- Last gear and output shaft of a small servo; it also turns the position sensor, without play.
- Datum: its axis, z = 0 at the wheel's underside; mm.
- Drive: pinion of module 0.45, 8 teeth, 25°, shift +0.2, centre distance 6.75, z −0.4 to 4.4; reduction 22 to 8.
- Sensor shaft from below: 1.5 steel, flat leaving 1.15, up to z 3.2. It runs in a fixed 4.4 mm post that ends at z 0.
- Case above: thrust face at z 4.55, bore 6.08 up to z 6.3. The gear is put in from below.
- Horn: standard 25-tooth spline, 5.9 over the tips, z 6.4 to 10.1, with a 2 mm self-tapping screw.
- Travel ±90° from neutral, at which the sensor's flat faces the pinion, toward −y. Fixed stops stand 110° each side of +y, in a groove round the post of radius 2.2 to 4.3, from z −0.3 down to −6.
- Stall 0.294 N m: 59 N at the teeth, 29 N side pull at the horn.
- 200,000 a year; −10 to 50 °C.

Wheel, journal, spline and stop are one moulding in PA6-GF30, so no joint has to carry the 0.294 N m. The 22 teeth have a 4.4 mm face for the 59 N load.

The journal is 6.0 mm, which gives 0.08 mm of play in the bore, and the 5.9 mm spline passes through the same bore from below. The spline's end is bevelled to lead the horn on, and a 1.6 mm pilot hole 5 mm deep takes the horn screw.

Under the wheel a lug 40° wide and 1.8 mm deep meets the stops after 90° each way. It takes 0.294 / 0.00325 = 90 N. The wheel is cored to a 1.0 mm web except at the root of the lug, which stays solid.

The sensor's bore has a matching flat. A small bead opposite leaves 1.07 mm for the shaft's 1.15, so it is crushed by 0.08 mm as the shaft goes in and presses flat against flat, and the reading has no play.

The part in build123d (millimetres):

```python
"""Output gear."""

import math
from build123d import *

DRAFT = 0.6
LEAD_IN = 0.2
OUTPUT_CENTRES = 6.75
STAGE_4 = (0.45, 8, 22, OUTPUT_CENTRES, 0.03, 0.2, 0.05, 0.98)
PRESSURE_ANGLE = 25
ROOT_CLEARANCE, ROOT_ROUND = 0.25, 0.45  # in modules
PASS_GAP = 0.4
GEAR1_Z = 17.85
GEAR1_HUB_H = 1.25
GEAR2_FACE = 1.2
GEAR3_FACE = 2.1
WEB_T, RIM_T = 1.0, 1.2
GEAR2_Z = GEAR1_Z + GEAR1_HUB_H + PASS_GAP
GEAR3_Z = GEAR2_Z + GEAR2_FACE + PASS_GAP
OUTPUT_Z = GEAR3_Z + GEAR3_FACE + PASS_GAP
OUTPUT_FACE, OUTPUT_TOP = 4.4, 33.7
JOURNAL_D = 6.0
SPLINE_TEETH, SPLINE_D, SPLINE_ROOT_D, SPLINE_Z, SPLINE_BEVEL = 25, 5.9, 5.45, 30.0, 0.4  # standard 25T horn spline
HORN_PILOT_D, HORN_PILOT_DEEP = 1.6, 5.0  # for a 2 mm self-tapping horn screw
OUTPUT_HUB_D, KEY_DEEP, KEY_PLAY = 3.8, 3.6, 0.02  # keyed to the potentiometer by a flat
BEAD_R, BEAD_CRUSH = 0.3, 0.1
LUG_ANGLE, LUG_R, LUG_H, LUG_GAP = 40, 4.0, 1.8, 0.3
SHUT_OFF = 3
POST_D = 4.4
POT_SHAFT_D = 1.5
POT_FLAT = 1.15
LOW = (Align.CENTER, Align.CENTER, Align.MIN)


def level(z):
    return Plane.XY.offset(z)


def polar(radius, angle):
    return radius * math.cos(math.radians(angle)), radius * math.sin(math.radians(angle))


def sector(inner, outer, start, end):
    with BuildSketch() as shape:
        Circle(outer)
        Circle(inner, mode=Mode.SUBTRACT)
        Polygon((0, 0), *[polar(2 * outer, start + (end - start) * k / 4) for k in range(5)], align=None, mode=Mode.INTERSECT)
    return shape.sketch


def socket(diameter, depth, lead_in=LEAD_IN):
    """A hole along +z with a chamfered mouth, to be taken from a piece."""
    with BuildPart() as hole:
        Cylinder(diameter / 2, depth, align=LOW)
        Cone(diameter / 2 + lead_in, diameter / 2, lead_in, align=LOW)
    return hole.part


def socket_down(diameter, depth, lead_in=LEAD_IN):
    """The same hole along -z."""
    return socket(diameter, depth, lead_in).rotate(Axis.X, 180)


def gear_shift(stage, wheel):
    """Profile shift in modules. The wheel takes what the centre distance leaves."""
    module, small, large, centres, _, shift, _, _ = stage
    return centres / module - (small + large) / 2 - shift if wheel else shift


def gear_radii(stage, wheel):
    """Root and tip radius of a stage's pinion or wheel."""
    module, small, large, *_, addendum = stage
    pitch = module * ((large if wheel else small) / 2 + gear_shift(stage, wheel))
    return pitch - (1 + ROOT_CLEARANCE) * module, pitch + module * (1 if wheel else addendum)


def gear_outline(stage, wheel, toward):
    """Involute teeth with full round roots. A pinion turns a tooth, and a wheel a gap, toward its mate."""
    module, small, large, _, backlash, _, gain, _ = stage
    teeth, gain = (large, -gain) if wheel else (small, gain)
    root, tip = gear_radii(stage, wheel)
    alpha = math.radians(PRESSURE_ANGLE)
    base = module * teeth / 2 * math.cos(alpha)
    thickness = module * (math.pi / 2 + 2 * gear_shift(stage, wheel) * math.tan(alpha) + gain) - backlash / 2

    def half_angle(radius):
        roll = math.acos(min(base / radius, 1))
        return math.degrees(thickness / (module * teeth) + math.tan(alpha) - alpha - math.tan(roll) + roll)

    pitch, gullet = 360 / teeth, root + ROOT_ROUND * module
    foot = max(base, gullet)
    arcs = [(0, 0.45, 1)] if wheel else [(0, 0.1, 0.3), (0.3, 0.6, 1)]  # a pinion's flank is curved more, and takes two arcs
    with BuildLine() as tooth:
        for side in (-1, 1):
            for shares in arcs:
                ThreePointArc(*[polar(r, side * half_angle(r)) for r in (foot + (tip - foot) * share for share in shares)])
            if foot > gullet:
                Line(polar(gullet, side * half_angle(foot)), polar(foot, side * half_angle(foot)))
        ThreePointArc(*[polar(tip, side * half_angle(tip)) for side in (-1, 0, 1)])
        ThreePointArc(polar(gullet, half_angle(foot)), polar(root, pitch / 2), polar(gullet, pitch - half_angle(foot)))
    with BuildSketch() as outline:
        make_face([edge.rotate(Axis.Z, toward + (k + wheel / 2) * pitch) for k in range(teeth) for edge in tooth.edges()])
    return outline.sketch


def keyed_outline(grow=0.0):
    """The potentiometer's shaft with its flat."""
    with BuildSketch() as outline:
        Circle(POT_SHAFT_D / 2 + grow)
        with Locations((0, POT_SHAFT_D / 2 - POT_FLAT - grow)):
            Rectangle(2 * POT_SHAFT_D, POT_SHAFT_D, align=(Align.CENTER, Align.MAX), mode=Mode.SUBTRACT)
    return outline.sketch


spline_foot, top = SPLINE_Z - OUTPUT_Z, OUTPUT_TOP - OUTPUT_Z
with BuildPart() as gear:
    # the splined end, bevelled to lead the horn on
    half = 180 / SPLINE_TEETH
    with BuildSketch(level(spline_foot)):
        Polygon(*[polar(d / 2, (2 * k + share) * half) for k in range(SPLINE_TEETH)
                  for d, share in ((SPLINE_D, -0.25), (SPLINE_D, 0.25), (SPLINE_ROOT_D, 0.8), (SPLINE_ROOT_D, 1.2))], align=None)
    extrude(amount=top - spline_foot)
    with Locations((0, 0, spline_foot)):
        Cone(SPLINE_D / 2 - SPLINE_BEVEL + top - spline_foot, SPLINE_D / 2 - SPLINE_BEVEL, top - spline_foot, align=LOW, mode=Mode.INTERSECT)
    # wheel and journal
    with BuildSketch():
        add(gear_outline(STAGE_4, True, 270))
    extrude(amount=OUTPUT_FACE)
    Cylinder(JOURNAL_D / 2, spline_foot, align=LOW)
    # the stop lug under the wheel, and coring all round but for the lug's root
    with BuildSketch():
        add(sector(POST_D / 2 + LUG_GAP, LUG_R, 90 - LUG_ANGLE / 2, 90 + LUG_ANGLE / 2))
    extrude(amount=-LUG_H, taper=DRAFT)
    with BuildSketch():
        add(sector(OUTPUT_HUB_D / 2, gear_radii(STAGE_4, True)[0] - RIM_T, 90 + LUG_ANGLE, 450 - LUG_ANGLE))
    extrude(amount=OUTPUT_FACE - WEB_T, taper=SHUT_OFF, mode=Mode.SUBTRACT)
    # the keyed bore; a crushed bead holds flat against flat, so that the feedback has no play
    with BuildSketch():
        add(keyed_outline(KEY_PLAY))
        with Locations((0, POT_SHAFT_D / 2 + BEAD_R - BEAD_CRUSH)):
            Circle(BEAD_R, mode=Mode.SUBTRACT)
    extrude(amount=KEY_DEEP, mode=Mode.SUBTRACT)
    Cone(POT_SHAFT_D / 2 + LEAD_IN, POT_SHAFT_D / 2 - 2 * LEAD_IN, 3 * LEAD_IN, align=LOW, mode=Mode.SUBTRACT)
    with Locations((0, 0, top)):
        add(socket_down(HORN_PILOT_D, HORN_PILOT_DEEP), mode=Mode.SUBTRACT)

result = gear.part
```
